A 2.5 kg walking robot needs a sole for its left foot, for use on a smooth wooden floor.

Datum: the floor, straight under the ankle; x outward, y to the rear.
- The foot's bracket is 25 mm wide, centred on x 0. It rests on the sole at 5 mm above the floor and has M3 threads at x ±5, y -6 and 43.
- The rules allow a foot of 125 x 75 mm.
- The right ankle is 50 mm further in, and the feet must pass each other.
- The robot often stands on this foot alone and may land on its outer edge with 48 N.
- Nothing metal may touch the floor.
- Keep it light, because the leg swings it at every step. One is needed a year.

The sole is a flat plate with a large footprint and a small load, so I mill it from 5 mm ABS sheet. In aluminium the same shape would weigh about 73 g; in ABS it is 29 g.

It measures 112 x 66.5 mm. Inward it reaches only 14.5 mm, which leaves 21 mm between two such soles. Outward it reaches 52 mm, against tipping. The corners are cut off, so that a turning foot sweeps less room.

Four pockets, 2.5 mm deep, in the tread save about 8 g. What remains is a rim and three ribs. Two of the ribs are 14 mm wide and lie under the screw rows, where the countersinks need the full thickness. The screw heads are up to 6.72 mm across. In 6.8 mm countersinks they would lie only 0.04 mm below the tread, and a little wear would bring steel onto the wood. So the countersinks are 7.8 mm across, which sets the heads 0.54 mm deep and leaves 2.8 mm of ABS above the cone.

Landing on the outer edge bends the sole where it leaves the bracket: 48 x 39.5 = 1,900 N mm, or about 9 MPa across ribs and pockets. ABS bears several times that. Pockets, countersinks and outline are all cut from the tread side, in one set-up.

The part in CadQuery (millimetres):

```python
"""Sole left."""

import cadquery as cq

M3_CLEAR = 3.4
LUG_ROW = 10
LUG_HOLES = (-LUG_ROW / 2, LUG_ROW / 2)
SOLE_T, SOLE_EDGE = 5, 0.4
SOLE_ROWS = (-6, 43)
SOLE_SCREWS = [(x, y) for x in LUG_HOLES for y in SOLE_ROWS]
SOLE_IN, SOLE_OUT, SOLE_TOE, SOLE_HEEL, SOLE_CUT_X, SOLE_CUT_Y, SOLE_R = -14.5, 52, -42, 70, 6.5, 22, 2
SOLE_HOLES, SOLE_HOLE_D = [(42, 21), (42, 36)], 2.5
SOLE_POCKETS = [(-4, 41, -37, -13), (-9, 46, 1, 16.5), (-9, 37, 20.5, 36), (-4, 36, 50, 65)]  # it stands on its rim and three ribs
SOLE_POCKET_DEPTH, SOLE_POCKET_R = SOLE_T / 2, 3.5
SINK_D = 7.8  # sets the heads of ISO 10642 M3, up to 6.72 across, 0.54 below the tread

TREAD = cq.Plane(origin=(0, 0, 0), xDir=(-1, 0, 0), normal=(0, 0, -1))


def patch(u0, u1, v0, v1):
    """A pocket between two pairs of sketch coordinates."""
    return (
        cq.Workplane("XY")
        .box(u1 - u0, v1 - v0, SOLE_POCKET_DEPTH, centered=False)
        .edges("|Z")
        .fillet(SOLE_POCKET_R)
        .translate((u0, v0, 0))
    )


sole = (
    cq.Workplane("XY")
    .polyline([
        (SOLE_IN + SOLE_CUT_X, SOLE_TOE),
        (SOLE_OUT - SOLE_CUT_X, SOLE_TOE),
        (SOLE_OUT, SOLE_TOE + SOLE_CUT_Y),
        (SOLE_OUT, SOLE_HEEL - SOLE_CUT_Y),
        (SOLE_OUT - 2 * SOLE_CUT_X, SOLE_HEEL),
        (SOLE_IN + SOLE_CUT_X, SOLE_HEEL),
        (SOLE_IN, SOLE_HEEL - SOLE_CUT_Y),
        (SOLE_IN, SOLE_TOE + SOLE_CUT_Y),
    ])
    .close()
    .extrude(SOLE_T)
    .edges("|Z")
    .fillet(SOLE_R)
    .faces("<Z")
    .edges()
    .chamfer(SOLE_EDGE)
)
sole = (
    sole.copyWorkplane(cq.Workplane(TREAD))
    .pushPoints(SOLE_SCREWS)
    .cskHole(M3_CLEAR, SINK_D, 90)
)
sole = (
    sole.faces(">Z")
    .workplane(origin=(0, 0, SOLE_T))
    .pushPoints(SOLE_HOLES)
    .hole(SOLE_HOLE_D)
)
for pocket in SOLE_POCKETS:
    sole = sole.cut(patch(*pocket))

result = sole
```
